The humidity control of a nitrogen dry cabinet hangs inside the chamber, on the right wall above the door opening, in 47 mm of height. This case carries its units. Datum: middle of the underside; x right, y back, z up, in mm.

- Floor: 30 mm square fan at y 40, M3 holes at 24 pitch, blowing down; control board on M3 threads at x ±13.5, y -49 and 11.
- Right face, x 21.5, as (y, z): M7 buttons (-34.5, 17.5), (-22, 17.5); M8 socket (5.5, 17.5); M3 mounting threads (-45, 25), (38, 19); 7.8 mm gas stub (57.5, 29), which seals on the valve inside. A foam seal between this face and the wall closes the wall's openings; spacers on the mounting screws set it to 1.5 mm.
- Back, y 70, z 29: valve outlet at x 10.5, its M3 screws 6 to each side.
- Front, y -70: display 29 x 11 at z 27.5; board threads at x ±13.5, z 14.
- Left, x -21.5: a cover closes this side and the top. M3 threads at y ±48, z 13; its air slots start at z 21.
- Conductive; module about 0.3 kg.
- 400 a year.

Every unit needs a flat face with holes in the right place, so the case is one laser-cut blank of 1 mm stainless 304, folded into a tray. It conducts, as asked, and needs no mould at 400 a year.

The tray is 43 x 140 mm. Three walls are 36.8 mm high. The left one stops at 20 mm, because a full wall would block the cover's air slots.

The case lies wholly inside the chamber, with the same gas on both sides of its corners. They therefore stay unwelded, with 0.2 mm gaps, and the bends have a 1 mm inside radius. Only the right face helps to hold gas back: it presses the foam seal to the wall and backs the mounting holes.

A 1 mm sheet is too thin to tap for M3. Ten 4.2 mm holes take pressed-in nuts and standoffs instead, of a steel harder than 304.

The stub's hole is 9 mm, so its 7.8 mm shoulder passes through and seals on the valve, not on the sheet. Under the fan, six slots 3 mm wide let the gas out and leave bars of 1.5 mm.

The model, in CadQuery:

```python
"""Module case."""

import math

import cadquery as cq

M3_CLEAR = 3.4
CLINCH_HOLE = 4.2
CORNER_GAP = 0.2
CASE_W, CASE_L, CASE_H, CASE_T, CASE_LOW = 43, 140, 36.8, 1, 20
CASE_WALLS = [CASE_H, CASE_LOW, CASE_H, CASE_H]
CASE_IN = CASE_W / 2 - CASE_T
BUTTONS, SOCKET, INLET = [(-34.5, 17.5), (-22, 17.5)], (5.5, 17.5), (57.5, 29)
BUTTON_THREAD = 7
SOCKET_THREAD = 8
MOUNTS = [(-45, 25), (38, 19)]  # for the screws through the cabinet's wall
COVER_SCREWS = [(-48, 13), (48, 13)]
SLOT_W = 3
DISPLAY_W = 29
DISPLAY_H = 11
DISPLAY_Z = 27.5
CONTROL_Y = -19
CONTROL_HOLES = [(x, y) for x in (-13.5, 13.5) for y in (-30, 30)]
READOUT_Z = 20
READOUT_HOLES = [(-13.5, -6), (13.5, -6)]
FAN_Y = 40
FAN_PITCH = 24
FAN_HOLES = [(x * FAN_PITCH / 2, FAN_Y + y * FAN_PITCH / 2) for x in (-1, 1) for y in (-1, 1)]
GRILLE = [(s * y, length) for y, length in ((2.25, 27), (6.75, 23), (11.25, 14)) for s in (-1, 1)]
VALVE_L = 20
OUTLET_D = 4
VALVE_PITCH = 12
OUTLET_X = CASE_IN - VALVE_L / 2
VALVE_SCREW_XS = [OUTLET_X + s * VALVE_PITCH / 2 for s in (-1, 1)]
STUB_D = 7.8
CASE_SIDE_HOLES = ([(*p, BUTTON_THREAD + 0.2) for p in BUTTONS] + [(*p, CLINCH_HOLE) for p in MOUNTS]
                   + [(*SOCKET, SOCKET_THREAD + 0.2), (*INLET, STUB_D + 1.2)])
CASE_REAR_HOLES = [(x, INLET[1], M3_CLEAR) for x in VALVE_SCREW_XS] + [(OUTLET_X, INLET[1], OUTLET_D)]


def make_fold(length, height, t, ear=0):
    """A bend of inside radius t along x, and the flange that rises from it, longer by an ear at each end."""
    s = math.sqrt(0.5)
    flange = cq.Workplane(origin=(0, 1.5 * t, 2 * t)).box(
        length + 2 * ear, t, height - 2 * t, centered=(True, True, False))
    return (
        cq.Workplane("YZ")
        .moveTo(0, 0)
        .threePointArc((2 * t * s, 2 * t - 2 * t * s), (2 * t, 2 * t))
        .lineTo(t, 2 * t)
        .threePointArc((t * s, 2 * t - t * s), (0, t))
        .close()
        .extrude(length / 2, both=True)
        .union(flange)
    )


def make_pan(width, length, t, heights):
    """A tray with closed corners; heights of its flanges at +y, -x, -y and +x."""
    pan = cq.Workplane().box(width - 4 * t, length - 4 * t, t, centered=(True, True, False))
    for k, height in enumerate(heights):
        along, across = (length, width) if k % 2 else (width, length)
        fold = make_fold(along - 4 * t, height, t, t - CORNER_GAP)
        pan = pan.union(fold.translate((0, across / 2 - 2 * t, 0)).rotate((0, 0, 0), (0, 0, 1), 90 * k))
    return pan


def drill(body, plane, holes, depth):
    """Cut holes (x, y, d) from a workplane, to a depth along its normal."""
    for x, y, d in holes:
        body = body.copyWorkplane(plane).pushPoints([(x, y)]).circle(d / 2).cutBlind(depth)
    return body


floor = cq.Workplane("XY")
right = cq.Workplane("YZ", origin=(CASE_W / 2, 0, 0))
left = cq.Workplane("YZ", origin=(-CASE_W / 2, 0, 0))
rear = cq.Workplane("XZ", origin=(0, CASE_L / 2, 0))
front = cq.Workplane("XZ", origin=(0, -CASE_L / 2, 0))

case = make_pan(CASE_W, CASE_L, CASE_T, CASE_WALLS)
case = drill(case, floor, [(x, CONTROL_Y + y, CLINCH_HOLE) for x, y in CONTROL_HOLES], CASE_T)
case = drill(case, floor, [(x, y, M3_CLEAR) for x, y in FAN_HOLES], CASE_T)
for y, length in GRILLE:
    case = case.copyWorkplane(floor).pushPoints([(0, FAN_Y + y)]).slot2D(length, SLOT_W).cutBlind(CASE_T)

display_window = (
    cq.Workplane(origin=(0, -CASE_L / 2 + CASE_T / 2, DISPLAY_Z))
    .box(DISPLAY_W, CASE_T, DISPLAY_H)
    .edges("|Y")
    .fillet(0.5)
)
case = case.cut(display_window)

case = drill(case, right, CASE_SIDE_HOLES, -CASE_T)
case = drill(case, rear, CASE_REAR_HOLES, CASE_T)
case = drill(case, left, [(y, z, CLINCH_HOLE) for y, z in COVER_SCREWS], CASE_T)
case = drill(case, front, [(x, READOUT_Z + z, CLINCH_HOLE) for x, z in READOUT_HOLES], -CASE_T)

result = case
```
